A fork platform is bolted to the front of a rising cab. Design the piece of the platform that meets the cab.

Take x from the middle and z from the platform's underside.
- Cab side: a flat steel seat from z = 25 to 315 mm, with M16 threads on both sides at x = 295 and 375 mm for z = 230 and 285 mm, at x = 375 for z = 150, and at x = 295 for z = 70. A cable passes at x = 450, z = 225 mm, through a 24 mm hole.
- Platform side: two beams fill x = 345 to 545 mm and z = 0 to 110 mm. Gussets, 20 mm thick, stand at x = 325 to 345 mm up to z = 320 mm. All are welded on.
- Ribs on the cab begin at z = 360 mm.

Load and platform pull the top away from the cab with 14 kN m. A load to one side adds 21 kN m of twist in the plane of the joint. Volume: 20 a year.

The joint wants one flat plate with bolts close to the gussets, because that is where the pull arrives.

Taking the 14 kN m about the seat's lower edge, the eight upper bolts share about 60 kN, 7.5 kN each. Each stands 30 mm from a gusset's face. Over a strip 55 mm wide, a 20 mm plate then bends at about 61 MPa. With the load to one side, that side's bolts pull harder; even three times as much gives 184 MPa, about half the yield of S355. The twist adds up to 5.6 kN of shear on the outermost bolts, which is little for M16.

The plate is 1,100 mm wide, 5 mm more than the beams on each side, so the weld has a ledge to lie on. It is 350 mm high, which takes the gussets' tops and stays 10 mm below the cab's ribs.

The twelve 17.5 mm bolt holes are drilled. The corners have 6 mm radii.

CAD program (build123d, mm):

```python
"""Back plate."""

from build123d import *

SIDES = (-1, 1)
CLEAR = {3: 3.4, 4: 4.5, 5: 5.5, 6: 6.6, 8: 9, 10: 11, 12: 13.5, 16: 17.5, 20: 22}
PLATE_T = 20
PLATFORM_X = 545
BACK_PLATE_H = 350
PLATFORM_BOLTS = [(s * x, z) for s in SIDES for x, z in ((295, 285), (375, 285), (295, 230), (375, 230), (375, 150), (295, 70))]  # x, z; on both sides of the gussets
PLATFORM_WAY = (450, 225)  # x, z


def middle(span):
    return sum(span) / 2


def length(span):
    return span[1] - span[0]


def span(xs, ys, radius=0, mode=Mode.ADD):
    with Locations((middle(xs), middle(ys))):
        if radius:
            RectangleRounded(abs(length(xs)), abs(length(ys)), radius, mode=mode)
        else:
            Rectangle(abs(length(xs)), abs(length(ys)), mode=mode)


def holes(points, diameter):
    with Locations(*points):
        Circle(diameter / 2, mode=Mode.SUBTRACT)


def about(size):
    return (-size / 2, size / 2)


with BuildPart() as plate:
    with BuildSketch(Plane.XZ):
        span(about(2 * PLATFORM_X + 10), (0, BACK_PLATE_H), 6)
        holes(PLATFORM_BOLTS, CLEAR[16])
        holes([PLATFORM_WAY], 24)
    extrude(amount=PLATE_T / 2, both=True)

result = plate.part
```
